- **Job:** the body of a 2U rack cable manager. It guides 48 patch cords of 6 mm sideways, lets them in from above or below without threading plugs, and passes some to the rear (plugs 15 x 15 mm).
- **Datum:** rear face on the rack posts, centre of the panel.
- **Rack:** panel 482.6 x 88.1 mm; M6 screws at 465.1 x 76.2 mm; 88.9 mm of height available.
- **Cover:** 436 mm long, pushed straight on from the front. Inner face 69.2 mm from the datum. Its two inturned rims have their inner edges 39.5 mm either side of centre, 57.8 mm out. It must be held without rattle.
- **Cover's stops:** four tabs, 8 mm wide, at ±209.5 mm along the rack, reaching in to 37.3 mm from centre, between 61.3 and 63.1 mm out.
- **Loads:** 50 N of cords on either long side; 10 N on any free end.
- **Mass:** 700 g at most.
- **Surroundings:** indoors, dry; non-combustible.
- **Quantity:** 30,000 a year.

Cords must drop in from the front, so this is a channel with open-ended slots, in 1 mm DC01 steel. Fifteen slots of 11 mm leave fingers 16.9 mm wide. With 10 N on the tip they see about 157 MPa; 0.8 mm sheet would see 245. DC01 may yield anywhere from about 140 to 280, so in a soft coil even the 1 mm fingers would take a set. The coil must be ordered with a yield of at least 180 MPa, which 0.8 mm sheet would still exceed.

The middle eight fingers of each wall turn out in a 25° lip and a ridge that overlaps the cover's rim by 0.96 mm, then slope in at 35° to lead it on. The walls are folded square and shown drawn in 1.2° by the cover, which keeps it pressed. The ears stiffen the ends, so the four fingers there stay plain. The end ones have 9 mm notches for the 8 mm tabs.

Round 3 mm reliefs end the wall bends. Two 25 mm wide openings pass a plug's 21 mm diagonal.

At 30,000 a year a progressive die cuts the blank and forms the finger ends. A brake folds the walls, which would otherwise lock on the die.

The part in FreeCAD (millimetres):

```python
"""Duct."""

from math import cos, radians, sin, tan
import FreeCAD as App
import Part
from FreeCAD import Vector

DUCT_T, COVER_T = 1, 0.8  # sheet
BEND_R = 1  # inside
CORNER_R = 1  # finger tips and notches
DEPTH = 70
PANEL_W, PANEL_H = 482.6, 88.1
HOLES_X, HOLES_Y = 465.1, 76.2
HOLE_L, HOLE_W = 13, 6.6
EAR_R = 2
RELIEF_W, RELIEF_L = 3, 3  # round bend relief, where the wall's load enters the ear
DUCT_L, DUCT_H = 436, 87
PRELOAD = 1.2  # degrees that the cover draws each wall in; without it they stand square
OPENING_L, OPENING_W, OPENING_PITCH = 155, 25, 200
SLOTS, SLOT_W, SLOT_Z = 15, 11, 20
SHOULDER_Z, SHOULDER_LEAN = 50, -30
LIPS = 8  # the middle fingers of a wall, where it springs best, grip the cover
LIP_L, LIP_LEAN, RIDGE_R, TIP_LEAN = 5.6, 25, 4, -35  # the lip holds the rim, the tip leads it in
NECK_L, NIB_L = 8, 4  # the outer fingers, which the ears stiffen, rise clear of the cover
NOTCH_W, NOTCH_Z = 9, 60  # in each end finger, for a lance of the cover
PITCH = (DUCT_L + SLOT_W) / (SLOTS + 1)
FINGER_W = PITCH - SLOT_W
LIPS_X = LIPS / 2 * PITCH  # middle of the slot beyond the last lip
END_X = (DUCT_L - FINGER_W) / 2  # middle of the end finger
FACE_H = 73
BEVEL_L, BEVEL_LEAN = 9, 135
SKIRT_L, SKIRT_LEAN = 6, 210


def way(lean):
    return Vector(0, sin(radians(lean)), cos(radians(lean)))


def meet(p, p_lean, q, q_lean):
    """Where two leaning lines cross."""
    across = way(q_lean + 90)
    return p + way(p_lean) * ((q - p).dot(across) / way(p_lean).dot(across))


EAVE = Vector(0, FACE_H / 2, DEPTH - COVER_T / 2)
NOSE = EAVE + way(BEVEL_LEAN) * BEVEL_L
RIM = NOSE + way(SKIRT_LEAN) * SKIRT_L
ON_LIP = RIM + way(SKIRT_LEAN + 90) * (COVER_T / 2) + way(LIP_LEAN - 90) * (DUCT_T / 2)
ON_TIP = Vector(0, 0, DEPTH - COVER_T) + way(TIP_LEAN - 90) * (DUCT_T / 2)
ROOT = Vector(0, (DUCT_H - DUCT_T) / 2, DUCT_T / 2)
SHOULDER = meet(ROOT, -PRELOAD, Vector(0, 0, SHOULDER_Z), 90)
GROOVE = meet(SHOULDER, SHOULDER_LEAN, ON_LIP, LIP_LEAN)
RIDGE = GROOVE + way(LIP_LEAN) * LIP_L
TIP = meet(RIDGE, TIP_LEAN, ON_TIP, 90)
KNEE = GROOVE + way(0) * NECK_L
NIB = KNEE + way(TIP_LEAN) * NIB_L
WALL = [Vector(0, 0, ROOT.z), ROOT, SHOULDER, GROOVE]
LIPPED, PLAIN = WALL + [RIDGE, TIP], WALL + [KNEE, NIB]
LIPPED_RADII, PLAIN_RADII = [BEND_R] * 3 + [RIDGE_R], [BEND_R] * 4


def section(corners, radii, t):
    """The sheet's section through these corners, with these inside radii."""
    legs = [(q - p).normalize() for p, q in zip(corners, corners[1:])]

    # Points along the middle of the sheet, each with its direction
    middle = [(corners[0], legs[0])]
    for p, u, v, inside in zip(corners[1:], legs, legs[1:], radii):
        r, half = inside + t / 2, u.getAngle(v) / 2
        setback = r * tan(half)
        crown = p + (v - u).normalize() * (r / cos(half) - r)
        middle += [(p - u * setback, u), (crown, (u + v).normalize()), (p + v * setback, v)]
    middle.append((corners[-1], legs[-1]))

    # Out along one face of the sheet and back along the other
    out = [p + Vector(0, -d.z, d.y) * (t / 2) for p, d in middle]
    back = [p - Vector(0, -d.z, d.y) * (t / 2) for p, d in reversed(middle)]
    sheet = []
    for side, other in ((out, back), (back, out)):
        last = side[0]
        for i in range(1, len(side) - 1, 3):
            start, crown, end = side[i : i + 3]
            sheet += [Part.LineSegment(last, start), Part.Arc(start, crown, end)]
            last = end
        sheet += [Part.LineSegment(last, side[-1]), Part.LineSegment(side[-1], other[0])]
    return Part.Face(Part.Wire([g.toShape() for g in sheet]))


def slot(middle, length, width, depth):
    """A round-ended slot; length and depth are vectors."""
    along = Vector(length).normalize()
    side = along.cross(depth).normalize() * (width / 2)
    reach = along * (length.Length / 2)
    centre = along * ((length.Length - width) / 2)
    a, b = middle - centre + side, middle + centre + side
    c, d = middle + centre - side, middle - centre - side
    outline = [
        Part.LineSegment(a, b),
        Part.Arc(b, middle + reach, c),
        Part.LineSegment(c, d),
        Part.Arc(d, middle - reach, a),
    ]
    return Part.Face(Part.Wire([g.toShape() for g in outline])).extrude(depth)


def end_corners(piece, *ends):
    """The edges that cross the sheet's thickness at the ends of these legs."""
    found = []
    for e in piece.Edges:
        c = e.CenterOfMass
        if any((Vector(0, c.y, c.z) - end).Length < 1e-3 for end in ends):
            found.append(e)
    return found


# One half: back plate and wall, with lipped fingers in the middle and plain ones toward the ears
lipped = section(LIPPED, LIPPED_RADII, DUCT_T).extrude(Vector(2 * LIPS_X, 0, 0))
plain = section(PLAIN, PLAIN_RADII, DUCT_T).extrude(Vector(DUCT_L / 2 - LIPS_X, 0, 0))
half = lipped.translated(Vector(-LIPS_X, 0, 0)).fuse(
    [plain.translated(Vector(x, 0, 0)) for x in (-DUCT_L / 2, LIPS_X)]
).removeSplitter()

# Cable slots, and the end fingers' notches
slots = [
    slot(
        Vector((i - (SLOTS - 1) / 2) * PITCH, 0, SLOT_Z + DEPTH / 2),
        Vector(0, 0, DEPTH),
        SLOT_W,
        Vector(0, PANEL_H, 0),
    )
    for i in range(SLOTS)
]
notch = Part.makeBox(NOTCH_W, PANEL_H, DEPTH, Vector(-NOTCH_W / 2, 0, NOTCH_Z))
notch = notch.makeFillet(
    CORNER_R, [e for e in notch.Edges if abs(e.CenterOfMass.y - PANEL_H / 2) < 1e-3]
)
notches = [notch.translated(Vector(x, 0, 0)) for x in (-END_X, END_X)]
half = half.cut(slots + notches)
half = half.makeFillet(CORNER_R, end_corners(half, TIP, NIB))

# Ear
ear = Part.makeBox(
    (PANEL_W - DUCT_L) / 2, PANEL_H, DUCT_T, Vector(DUCT_L / 2, -PANEL_H / 2, 0)
)
ear = ear.makeFillet(
    EAR_R,
    [
        e
        for e in ear.Edges
        if abs(e.CenterOfMass.z - DUCT_T / 2) < 1e-3 and abs(e.CenterOfMass.x - PANEL_W / 2) < 1e-3
    ],
)
up = Vector(0, 0, DUCT_T)
reliefs = [
    slot(Vector((DUCT_L + RELIEF_W) / 2, y, 0), Vector(0, 2 * RELIEF_L, 0), RELIEF_W, up)
    for y in (-PANEL_H / 2, PANEL_H / 2)
]
holes = [
    slot(Vector(HOLES_X / 2, y, 0), Vector(HOLE_L, 0, 0), HOLE_W, up)
    for y in (-HOLES_Y / 2, HOLES_Y / 2)
]
ear = ear.cut(reliefs + holes)

duct = half.fuse(
    [
        half.mirror(Vector(0, 0, 0), Vector(0, 1, 0)),
        ear,
        ear.mirror(Vector(0, 0, 0), Vector(1, 0, 0)),
    ]
).removeSplitter()

# Openings to the rear of the rack
openings = [
    slot(Vector(x, 0, 0), Vector(OPENING_L, 0, 0), OPENING_W, up)
    for x in (-OPENING_PITCH / 2, OPENING_PITCH / 2)
]
result = duct.cut(openings)
Part.show(result)
```
